Design the terminal at which the welding set's return lead meets our positioner: 300 A at 60% duty, 200 a year.

It passes through an insulating block on the inside of a steel back plate. Measure from the floor of the block's slot. The slot is 30.3 mm wide and 8 deep, open towards the machine's inside, and has to keep the terminal from turning. A 16.5 mm hole leads outward through the 7 mm floor.

Outside, a washer (3), spring washer (3.5) and M16 nut (14.8) fix the terminal to the block. The customer's M16 lug follows, then a second set of the same three. Inside, the machine's own lug is held by an M10 x 25 screw with a spring washer; lug and washer take 6.2 mm. Neither lug may be clamped through the insulator, which shrinks with heat.

Hexagon bar of 30 mm across flats drops into the slot with 0.3 mm to spare, and two of its flats keep the stud from turning when the customer pulls on a spanner. So I start from that bar, turn the shank and chamfer the head's corners.

Brass conducts well, doesn't rust and machines quickly. Through the M16 thread's stress area, about 157 mm², 300 A is 1.9 A/mm².

The shank is 58 mm long. The insulator's floor and two sets of washers and nut take 7 + 2 x 21.3 = 49.6, which leaves 8.4 mm for the lug. That lug is squeezed between the two nuts, metal to metal.

The machine's lug is screwed straight onto the head's end face, again without plastic in between. The head is 32 mm high, so the M10 hole, 22 mm of thread and its drill point, ends inside the hexagon and doesn't hollow out the neck. That end face stays bright for contact.

CAD program (FreeCAD, mm):

```python
"""Earth stud. The machine's lug is screwed to the head's face; the welder's goes between the two nuts on the M16 shank."""

import math
import FreeCAD as App
import Part
from FreeCAD import Vector

LUG_TAP = 22
STUD_D = 16
STUD_LONG = 58
STUD_AF = 30
STUD_HEAD = 32
PITCH = {3: 0.5, 4: 0.7, 5: 0.8, 6: 1, 8: 1.25, 10: 1.5, 12: 1.75, 16: 2}
TAP_DRILL = {3: 2.5, 4: 3.3, 5: 4.2, 6: 5, 8: 6.8, 10: 8.5, 12: 10.2}
DOWN = Vector(0, 0, -1)


def drill_depth(d, thread):
    return thread + 3 * PITCH[d]


def tapped(place, d, thread):
    """A blind tapped hole that runs along -z from the place."""
    r, deep = TAP_DRILL[d] / 2, drill_depth(d, thread)
    hole = Part.makeCylinder(d / 2, thread, place, DOWN)
    drill = Part.makeCylinder(r, deep, place, DOWN)
    tip = Part.makeCone(r, 0, r * math.tan(math.radians(20)), place + DOWN * deep, DOWN)
    return hole.multiFuse([drill, tip]).removeSplitter()


def hexagon(across, z=0):
    r = across / 2 / math.cos(math.radians(30))
    angles = [math.radians(60 * i) for i in range(6)]
    points = [Vector(r * math.cos(a), r * math.sin(a), z) for a in angles]
    return Part.Face(Part.makePolygon(points + points[:1]))


crown = Part.makeCylinder(STUD_AF / 2 + 2.5, STUD_HEAD - 2).fuse(
    Part.makeCone(STUD_AF / 2 + 2.5, STUD_AF / 2 - 0.5, 2, Vector(0, 0, STUD_HEAD - 2))
)
head = hexagon(STUD_AF).extrude(Vector(0, 0, STUD_HEAD)).common(crown)

shank = Part.makeCylinder(STUD_D / 2, STUD_LONG - 1.5, Vector(0, 0, 1.5 - STUD_LONG))
shank_end = Part.makeCone(STUD_D / 2 - 1.5, STUD_D / 2, 1.5, Vector(0, 0, -STUD_LONG))

stud = head.multiFuse([shank, shank_end]).removeSplitter()
stud = stud.cut(tapped(Vector(0, 0, STUD_HEAD), 10, LUG_TAP))

result = stud.removeSplitter()
Part.show(result)
```
